- Cover for the front of a combat robot's top, between the front edge and a plastic radio window.
- Datum: the frame's front edge and centre line; left is negative.
- It lies on the top rails, whose flanges are 30 mm wide along the front and both sides. The frame is 254 mm wide.
- Two M4 studs stand up from the front rail, 18 mm back, at -62 and +80 mm.
- The window's upper face begins 79.5 mm back and stands 2 mm above the rails. Its tongue reaches forward to 74 mm, level with the rails' top, and this cover must hold it down.
- A 34 mm round post comes up 43 mm back on the centre line. It takes landings and must not load the cover.
- A panel-mount valve with an M8 neck hangs from the cover, 64 mm back at -28 mm.
- It comes off in the pits to reach the batteries. Mass is critical.
- One a year.

Since the post takes the landings, this is a light cover and not armour. I make it of 2 mm aluminium 6061, laser-cut, at about 93 g; steel would weigh nearly three times that. Two millimetres also brings it flush with the window.

It is 248 mm wide, so its ends rest on the side rails, and it runs from 5 to 79 mm behind the front edge. That covers 5 mm of the window's tongue and leaves a 0.5 mm seam. Two nuts on the front studs hold both strip and window, so the pit crew undoes only those.

The post's hole is 36 mm, 1 mm clear all round, so a blow on the post doesn't reach the strip. The stud holes are 4.5 mm and the valve's is 9 mm.

The part in build123d (millimetres):

```python
"""Front strip.

x runs to the rear, and its zero lies 220 mm behind the frame's front edge; y runs to the right from the centre line, and z up from the rails' top.
"""

from build123d import *

HALF_W = 127
ANGLE_T = 3
LID_T = 2
POST_Y = HALF_W - ANGLE_T
CLEAR = {3: 3.4, 4: 4.5, 5: 5.5, 6: 6.6, 8: 9, 10: 11}
STRIP_FROM = -215
NAME_FROM = -141
STRIP_STUDS = [(-202, 80), (-202, -62)]
DUMP_AT = (-156, -28)
BALL_X = -177
BALL_POST_D = 34


def holes(d, points):
    with Locations(*points):
        Circle(d / 2, mode=Mode.SUBTRACT)


def rounded(corners, r):
    with BuildSketch() as sketch:
        Polygon(*corners, align=None)
        fillet(sketch.vertices(), r)
    return sketch.sketch


with BuildPart() as strip:
    with BuildSketch():
        add(rounded([(STRIP_FROM, -POST_Y), (NAME_FROM, -POST_Y), (NAME_FROM, POST_Y), (STRIP_FROM, POST_Y)], 1))
        holes(CLEAR[4], STRIP_STUDS)
        holes(CLEAR[8], [DUMP_AT])
        holes(BALL_POST_D + 2, [(BALL_X, 0)])
    extrude(amount=LID_T)

result = strip.part
```
